On a powered therapy glove, a strip along the back of each finger curls and pulls the finger with it; this part holds the fingertip to that strip. The strip is 26 mm wide and 1.5 mm thick, with 2 mm of padding below. Measured along it from a clip's middle, it bends by 25 degrees at 11.5 mm and 10 degrees at 34.5 mm, turns down 45 degrees at 59 mm and ends round at 70 mm. In a fist the fingertip sits at 60 mm. On a stiff open finger the strip slides forward by up to 32 mm, and at least 30 mm of finger must stay held. The finger is up to 16 mm deep, and the force on it is about 3 N. Four fingers a glove make 80,000 a year.

Sliding sets the depth. The fingertip can drop back from 60 to 28 mm, so the mouth's seam starts 8 mm behind the clip and 36 mm of finger stays inside.

The pocket is one flat blank of 1.5 mm knit-faced neoprene, cut on a steel-rule die. It is rolled under the finger and overlocked to the strip's two edges and round its end, so it needs no seam beneath the fingertip. Rolled to the strip's 26 mm, it leaves 23 mm inside.

At the mouth there is 18 mm under the padding for a 16 mm finger. From there the bottom runs straight to the strip's end. The blank's long edges follow the strip's bends, so the cloth meets it without puckers. Under the finger the mouth is cut back to 2 mm behind the clip, which leaves the inside of the joint freer to fold.

CAD program (FreeCAD, mm):

```python
"""Fingertip pocket, drawn lying on its side: +x points from the strip to the pocket's bottom, and +y runs along that bottom toward the fingertip.
y = 0 is the mouth's edge under the finger, 2 mm behind the clip's middle."""

import math
import FreeCAD as App
import Part
from FreeCAD import Vector

CLOTH = 1.5
FINGER_HALF = 13
FINGER_END = (25, 10)
PITCH = 23
FLAT = 6.5
POCKET_ROOM, MOUTH_SEAM, MOUTH_UNDER = 18, 8, 2  # room for the finger at a pocket's mouth; the mouth behind its clip, at the seam and under the finger
TIP = 24
TIP_FOLD = (13, 45, 8)  # middle of the bend along the strip, degrees downward, inner radius
LINER = 2


def allowance(angle, radius):
    return math.radians(angle) * (radius + CLOTH / 2)


def pos(y, z=0):
    return App.Placement(Vector(0, y, z), App.Rotation())


def rolled(y, angle, radius):
    """Where the strip lies after a bend."""
    half, middle = allowance(angle, radius) / 2, radius + CLOTH
    turn = App.Placement(Vector(0, y - half, -middle), App.Rotation(Vector(1, 0, 0), -angle))
    return turn * pos(-half - y, middle)


def outline(corners):
    points = [Vector(x, y, 0) for x, y, radius in corners]
    arcs = []
    for i, (x, y, radius) in enumerate(corners):
        corner = points[i]
        back = (points[i - 1] - corner).normalize()
        ahead = (points[(i + 1) % len(points)] - corner).normalize()
        turn = math.pi - back.getAngle(ahead)
        reach = radius * math.tan(turn / 2)
        inward = (back + ahead).normalize()
        middle = corner + inward * (radius / math.cos(turn / 2) - radius)
        arcs.append((corner + back * reach, middle, corner + ahead * reach))
    edges = []
    for i, (start, middle, end) in enumerate(arcs):
        edges.append(Part.LineSegment(arcs[i - 1][2], start).toShape())
        edges.append(Part.Arc(start, middle, end).toShape())
    return Part.Face(Part.Wire(edges))


def bend_zone(face, angle, radius):
    """The cloth within a bend, through its sections along the bend."""
    length = allowance(angle, radius)
    steps, sections = max(4, round(angle / 5)), []
    for share in (k / steps for k in range(steps + 1)):
        x = (share - 0.5) * length
        cut = face.common(Part.makeLine(Vector(x, -300, 0), Vector(x, 300, 0)))
        ends = [v.Y for v in cut.Vertexes]
        low, high = min(ends), max(ends)
        turn = math.radians(angle * share)
        corners = []
        for y, r in [(low, radius + CLOTH), (high, radius + CLOTH), (high, radius), (low, radius)]:
            corners.append(Vector(-length / 2 + r * math.sin(turn), y, -radius - CLOTH + r * math.cos(turn)))
        sections.append(Part.makePolygon(corners + corners[:1]))
    return Part.makeLoft(sections, True, False, False, 8)


def knuckle_radius(curl):
    return (PITCH - 2 * FLAT) / math.radians(curl) - CLOTH / 2


def knuckle_reach(curl, height):
    """From a clip's middle to where its line meets the next clip's, at that height above the cloth."""
    return FLAT + (knuckle_radius(curl) + CLOTH + height) * math.tan(math.radians(curl / 2))


def step(curl):
    """From one clip to the next."""
    return rolled(PITCH / 2, curl, knuckle_radius(curl)) * pos(PITCH)


def pocket_lines(half, curls):
    """From a pocket's first clip: the line of its bottom, which runs straight from the mouth to the strip's end, and the corners of the strip's underside along it."""
    at, corners = App.Placement(), [(Vector(0, -MOUTH_SEAM, -CLOTH), 1)]
    for curl in curls:
        corners.append((at.multVec(Vector(0, knuckle_reach(curl, -CLOTH), -CLOTH)), knuckle_radius(curl)))
        at = at * step(curl)
    y, angle, radius = TIP_FOLD
    fold = y - allowance(angle, radius) / 2 + radius * math.tan(math.radians(angle / 2))
    corners.append((at.multVec(Vector(0, fold, -CLOTH)), radius))
    corners.append(((at * rolled(y, angle, radius)).multVec(Vector(0, TIP - 0.5, -CLOTH)), half))
    mouth = Vector(0, -MOUTH_UNDER, -2 * CLOTH - LINER - POCKET_ROOM + FINGER_HALF - half)
    run = corners[-1][0] - mouth
    tilt = App.Rotation(Vector(1, 0, 0), math.degrees(math.atan2(run.z, run.y)))
    return App.Placement(mouth, tilt), corners


def make_pocket(half, curls):
    """A stall for the finger's last two bones: one flat blank, overlocked to the strip's edges and round its end."""
    bottom, corners = pocket_lines(half, curls)
    rim = [(bottom.inverse().multVec(p), radius) for p, radius in corners]
    # corners of a side: y, height above the pocket's bottom, radius
    side = [(0, 2, half)] + [(p.y, p.z, radius) for p, radius in rim]

    # the cloth is rolled round under the finger, from one edge of its strip to the other
    border = allowance(180, half - CLOTH) / 2
    corners = [(border + height - half, y, radius) for y, height, radius in side]
    blank = outline(corners + [(-x, y, radius) for x, y, radius in corners[::-1]])

    # the first side lies flat, the other one parallel below it
    beyond = Part.makeBox(200, 400, 20, Vector(-border, -200, -10))
    upper = blank.extrude(Vector(0, 0, -CLOTH)).cut(beyond)
    lower = upper.translated(Vector(0, 0, CLOTH - 2 * half))
    return bend_zone(blank, 180, half - CLOTH).multiFuse([upper, lower])


result = make_pocket(FINGER_HALF, FINGER_END)
Part.show(result)
```
